In an electric cylinder, the rear cap holds the ball screw's bearings and stands between barrel and motor plate. Datum: the barrel's rear face, positive to the rear.

- Barrel: 45.5 mm square, seat 37 mm across and 6 mm deep, sealed by an O-ring 34 x 1.5.
- Motor plate: front face at 10 mm, to be centred by its 35 mm bore.
- Four M6 screws on a 32.5 mm square and a 3 mm dowel, 19.5 mm across and 9 mm up, pass through.
- Two bearings, 30 mm outside, lie from −2 to 16 mm. Only their outer rings, outside 25 mm, may be touched.
- An M32 x 1 retainer with 4 mm of thread clamps them at 25 Nm and ends at 21.5 mm.
- A rubber ring 29.8 x 18.5 x 5 faces the ball nut, its front at −9.5 mm.
- Screw thrust: 2,100 N both ways; about 4,000 N if the drive fails at full speed and the rod runs into its front or rear rubber ring.
- 400 a year, indoors.

The bearings must run true to the motor plate, so pilot, bearing seat and retainer thread are turned in one chucking from 6061. The barrel spigot follows, and the square is milled last.

The seat runs through the 10 mm square and on into an 11.5 mm pilot, so the bearings need no housing of their own. In front, a shoulder touches only the outer ring between 25 and 30 mm. The web there is 2.5 mm thick. The 25 Nm clamp, about 25/(0.2 × 0.032) = 3.9 kN, and the thrust together shear it with 6,000/(π × 30 × 2.5) = 25 MPa. A run into the rear rubber ring adds nothing to this, as the ring pushes the web back as hard as the bearings push it forward.

At the rear, the thinnest section is the thread relief inside the 34.92 mm pilot. It has 133 mm² and sees 6,000/133 = 45 MPa in work. A run into the front rubber ring pushes the screw to the rear with 4,000 N, and makes it (3,900 + 4,000)/133 = 59 MPa, still far below the 240 MPa at which 6061-T6 yields. The rubber ring sits 1 mm deep in the spigot's end, backed by an 18.5 mm throat.

The model, in FreeCAD:

```python
"""Rear cap."""

import FreeCAD as App
import Part
from FreeCAD import Vector

BODY, BODY_R = 45.5, 4
BOLT_SQUARE = 32.5  # ISO 15552 size 32, on the front and the rear face
BOLT_HOLE = 6.6
LEAD_IN, EDGE = 0.5, 0.3
DOWEL_D = 3
CAP_DOWEL = (19.5, 9)  # clocks caps and motor plate to the barrel
SEAT_D = 37
SPIGOT_D, SPIGOT_LEN = SEAT_D - 0.06, 5.5
GLAND_D, GLAND_W, GLAND_FROM = 34.7, 2.15, 1.5  # squeezes the O-ring by 22%, and is 71% filled
REAR_RECESS_D, REAR_RECESS_DEPTH = 30, 1
REAR_CAP_LEN = 10
PILOT_D, PILOT_LEN, PILOT_PLAY = 35, 11.5, 0.08  # the rear cap centres the motor plate; the retainer swells it by 0.03
RELIEF_W = 2
RELIEF_OVER = 0.4
BEARING_D = 30
BEARING_FROM = -2
SHOULDER_D, SHOULDER_STEP, THROAT_D = 25, 0.5, 18.5  # the shoulder touches the outer ring only; the throat backs the bumper
RETAINER_D = 32
RETAINER_THREAD = 4


def square(side):
    return [(sx * side / 2, sy * side / 2) for sx, sy in ((1, 1), (-1, 1), (-1, -1), (1, -1))]


BOLTS = square(BOLT_SQUARE)


def half_section(outside):
    """The face to revolve about z between an outline and the axis."""
    corners = [Vector(d / 2, 0, z) for d, z in outside]
    corners += [Vector(0, 0, outside[-1][1]), Vector(0, 0, outside[0][1])]
    return Part.Face(Part.makePolygon(corners + corners[:1]))


def revolved(outside):
    return half_section(outside).revolve(Vector(0, 0, 0), Vector(0, 0, 1), 360)


def pin_outline(d, start, end, edge=EDGE):
    return [(d - 2 * edge, start), (d, start + edge), (d, end - edge), (d - 2 * edge, end)]


def bore_outline(d, start, end, edge=EDGE):
    return [(d + 2 * edge, start), (d, start + edge), (d, end - edge), (d + 2 * edge, end)]


def body_block(length):
    block = Part.makeBox(BODY, BODY, length, Vector(-BODY / 2, -BODY / 2, 0))
    upright = [e for e in block.Edges if e.BoundBox.ZLength > length / 2]
    return block.makeFillet(BODY_R, upright)


def spigot_outline(face, way):
    """A cap's spigot in the barrel, from the cap's face to its tip."""
    groove = [(SPIGOT_D, GLAND_FROM), (GLAND_D, GLAND_FROM), (GLAND_D, GLAND_FROM + GLAND_W), (SPIGOT_D, GLAND_FROM + GLAND_W)]
    steps = [(SPIGOT_D, 0), *groove, (SPIGOT_D, SPIGOT_LEN - 1), (SPIGOT_D - 2 * LEAD_IN, SPIGOT_LEN)]
    return [(d, face + way * z) for d, z in steps]


REAR_END = REAR_CAP_LEN + PILOT_LEN
REAR_PILOT = [(PILOT_D - PILOT_PLAY, REAR_CAP_LEN), *pin_outline(PILOT_D - PILOT_PLAY, 0, REAR_END, LEAD_IN)[2:]]
BUMPER_FLOOR = REAR_RECESS_DEPTH - SPIGOT_LEN
BUMPER_SEAT = [*bore_outline(REAR_RECESS_D, -SPIGOT_LEN, 0)[:2], (REAR_RECESS_D, BUMPER_FLOOR), (THROAT_D, BUMPER_FLOOR)]
RETAINER_RELIEF = REAR_END - RETAINER_THREAD - RELIEF_W
BEARING_SEAT = [
    (THROAT_D, BEARING_FROM - SHOULDER_STEP), (SHOULDER_D, BEARING_FROM - SHOULDER_STEP), (SHOULDER_D, BEARING_FROM),
    (BEARING_D, BEARING_FROM), (BEARING_D, RETAINER_RELIEF - LEAD_IN), (BEARING_D + 2 * EDGE, RETAINER_RELIEF)]

thread = [
    (RETAINER_D + RELIEF_OVER, RETAINER_RELIEF), (RETAINER_D + RELIEF_OVER, RETAINER_RELIEF + RELIEF_W),
    (RETAINER_D, RETAINER_RELIEF + RELIEF_W), (RETAINER_D, REAR_END)]
cap = body_block(REAR_CAP_LEN)
cap = cap.fuse(revolved(spigot_outline(0, -1)[::-1] + REAR_PILOT)).removeSplitter()
cap = cap.cut(revolved(BUMPER_SEAT + BEARING_SEAT + thread))
for x, y in BOLTS:
    cap = cap.cut(Part.makeCylinder(BOLT_HOLE / 2, REAR_CAP_LEN, Vector(x, y, 0)))
cap = cap.cut(Part.makeCylinder(DOWEL_D / 2, REAR_CAP_LEN, Vector(*CAP_DOWEL, 0)))

result = cap.removeSplitter()
Part.show(result)
```
